Needed: the scale on a grill's control knob, readable at the table and proof against greasy wiping.

Angles are measured about the knob's axis.
- It is glued into a round seat in a black knob's face, 33.3 mm across and 0.4 mm deep.
- A raised key in the seat, 2.6 mm wide, follows a 12 mm radius from 115° to 175°. It must fix the dial's angle.
- The knob turns 300°. A fixed index meets the dial at -150° when off and at +150° at full heat.
- The cook must be able to tell off, several steps and the hot end apart, without print that wears away.
- Quantity: 30,000 a year.

Print would wear, so the scale is pierced, and the black knob shows through bright metal. The dial is 0.5 mm aluminium 5052-H32. One stroke of a compound die cuts marks and rim together, so they stay concentric. Tumbling then takes off the burrs, and a coating protects the face.

At 33 mm across it has 0.15 mm of play all round in its seat, and stands 0.1 mm proud.

Seven holes on a 12 mm radius start at -150°, the off position, and follow every 36°. The six steps after off are 3 mm across. About 4.4 mm of metal stays between them, and 3 mm out to the rim. The hot end is one long slot, 3 mm wide, from 115° to 175°, so full heat at 150° falls inside it. The same slot fits over the knob's key with 0.2 mm each side, so a dial laid face up can only be glued on at the right angle. Face down it fits over the key too, and then every hole is 14° out and the off hole lies at 80°, among the hot marks.

The off hole is 5 mm across. At 3 mm it would look just like the six steps, and it lies beside the slot on one side as the hottest step does on the other. At 5 mm it leaves 3.4 mm of metal to the first step, 3.2 mm to the slot and 2 mm to the rim.

The knob's designer is asked for a round peg in the seat at -150°, on the same 12 mm radius, 4.6 mm across and 0.4 mm high. It enters the off hole with 0.2 mm all round. A dial laid face down has only a 3 mm hole near there, so it can't go on over the peg. Until the seat has the peg, a dial can still be glued on face down.

The model, in OpenSCAD:

```openscad
// Dial.

$fn = 96;

dial_d = 33;
dial_t = 0.5;

// pierced, so that the black knob shows through
mark_r = 12;
mark_d = 3;
mark_pitch = 36;
marks = 7;
first_mark = -150;

off_d = 5;  // tells off from the six steps, and takes a peg in the knob's seat

band_from = 115;
band_angle = 60;

function polar(r, angle) = r * [cos(angle), sin(angle)];

// Points of an arc, without its end point, so that arcs can be chained.
function arc(centre, r, from, to) =
    let (n = ceil($fn * abs(to - from) / 360))
    [for (i = [0 : n - 1]) centre + polar(r, from + (to - from) * i / n)];

// The long mark at the hot end of the scale.
module dial_band(d) {
    inner = mark_r - d / 2;
    outer = mark_r + d / 2;
    band_to = band_from + band_angle;
    polygon(concat(
        arc([0, 0], outer, band_from, band_to),
        arc(polar(mark_r, band_to), d / 2, band_to, band_to + 180),
        arc([0, 0], inner, band_to, band_from),
        arc(polar(mark_r, band_from), d / 2, band_from + 180, band_from + 360)
    ));
}

module dial() {
    linear_extrude(dial_t)
        difference() {
            circle(d = dial_d);
            for (i = [0 : marks - 1])
                rotate(first_mark + i * mark_pitch)
                    translate([mark_r, 0])
                        circle(d = i == 0 ? off_d : mark_d);  // the first mark is off
            dial_band(mark_d);
        }
}

dial();
```
